- Job: seats one end of a buoyancy tube on the top deck of an underwater vehicle.
- Datum: deck surface, directly below the tube's axis, at the middle of the clamp. x points to the tube's end.
- Tube: ABS pipe, 60.3 mm outside, level, axis 56 mm above the deck.
- Clamp: stainless worm-drive band, 12.7 mm wide and 0.7 mm thick. It goes round the tube and this part together, and must thread in with the part already on the deck.
- Deck: 15 mm polyethylene with 5.5 mm holes at x = -26, 11 mm either side of the axis, reached from below.
- Load: about 6 N upwards in water, plus handling.
- Salt water and sun.
- Quantity: 80 a year.

The band has to pass under the seat while the deck stays flat and whole. So the seat overhangs: it is screwed down at its inboard end only, and leaves a 5 mm gap above the deck that is open towards the tube's end. The band slips in from there. Its pull squeezes the seat against the pipe, so the overhang carries little more than the tube's 6 N.

The seat is a trough of the pipe's own radius, 42 mm wide, which supports nearly a quarter of the circumference. Its lower side edges are rounded to 6.5 mm, for the band to bend round. The rounding runs out on the sloping inner end of the gap, and leaves a ridge there. So that end lies well inboard, at x = -18 at the deck and x = -14 at the seat, and the ridge ends 2.4 mm clear of the band. With the end 6 mm nearer to the band, the ridge would stand up to 1.4 mm proud under the band's inboard edge, and kink it.

The foot is 22 mm high and stays clear of the pipe. Two 3.8 mm pilot holes, 12 mm deep, take thread-forming screws from under the deck; these joints are seldom opened, so inserts are not needed.

It is printed in PETG, standing on its inboard end. The trough then runs upright and needs no support.

The part in build123d (millimetres):

```python
"""Saddle. The band passes under its overhanging seat; +x is toward the tube's end."""

from build123d import *

PILOT = 0.8  # hole for a screw that forms its own thread, in diameters
LEAD_IN = 0.5
DECK_T = 15
BOTTOM_Z, MIDDLE_Z, TOP_Z = 129, 296, 453  # undersides
BOTTOM_TOP, MIDDLE_TOP, TOP_TOP = (z + DECK_T for z in (BOTTOM_Z, MIDDLE_Z, TOP_Z))
DECK_SCREW_D, DECK_SCREW_REACH = 4.8, 12
FLOAT_D = 60.3
FLOAT_Z = 524
SADDLE_W, SADDLE_GAP, SADDLE_R, SADDLE_RISE = 42, 5, 6, FLOAT_Z - TOP_TOP
SADDLE_SIDE = [(-40, 0), (-18, 0), (-14, SADDLE_GAP), (8, SADDLE_GAP), (8, 35), (-8, 35), (-18, 22), (-40, 22)]  # the gap's inner end lies far enough inboard for the rounding to run out clear of the band
SADDLE_SCREWS = [(-26, -11), (-26, 11)]
DOWN = (Align.CENTER, Align.CENTER, Align.MAX)


def facing(point, normal):
    """A place on a face, with z out of the material."""
    return Plane(origin=point, z_dir=normal).location


def bore(d, depth):
    Cylinder(d / 2, depth, align=DOWN, mode=Mode.SUBTRACT)


def countersink(d):
    Cone(0, d / 2, d / 2, align=DOWN, mode=Mode.SUBTRACT)


def pilot(screw, depth):
    """Hole in a print for a thread-forming screw, with its lead-in."""
    bore(PILOT * screw, depth)
    countersink(PILOT * screw + 2 * LEAD_IN)


def rounded(corners):
    """Face from corners (x, y) or (x, y, radius)."""
    with BuildSketch(mode=Mode.PRIVATE) as sketch:
        with BuildLine():
            Polyline([c[:2] for c in corners], close=True)
        make_face()
        for x, y, r in (c for c in corners if len(c) > 2 and c[2]):
            fillet(sketch.vertices().sort_by_distance((x, y, 0))[0], r)
    face = sketch.face()
    return face if face.normal_at().Z > 0 else -face


def prism(plane, corners, start, end, mode=Mode.ADD):
    """Extrudes an outline on a plane from start to end along the plane's normal."""
    extrude(plane.offset(start) * rounded(corners), end - start, dir=plane.z_dir, mode=mode)


with BuildPart() as part:
    prism(Plane.XZ, SADDLE_SIDE, -SADDLE_W / 2, SADDLE_W / 2)
    fillet(part.edges().filter_by(Axis.X).filter_by_position(Axis.Z, SADDLE_GAP - 0.1, SADDLE_GAP + 0.1), SADDLE_R + 0.5)
    with Locations((0, 0, SADDLE_RISE)):
        Cylinder(FLOAT_D / 2, FLOAT_D * 2, rotation=(0, 90, 0), mode=Mode.SUBTRACT)
    with Locations([facing((*at, 0), (0, 0, -1)) for at in SADDLE_SCREWS]):
        pilot(DECK_SCREW_D, DECK_SCREW_REACH)

result = part.part
```
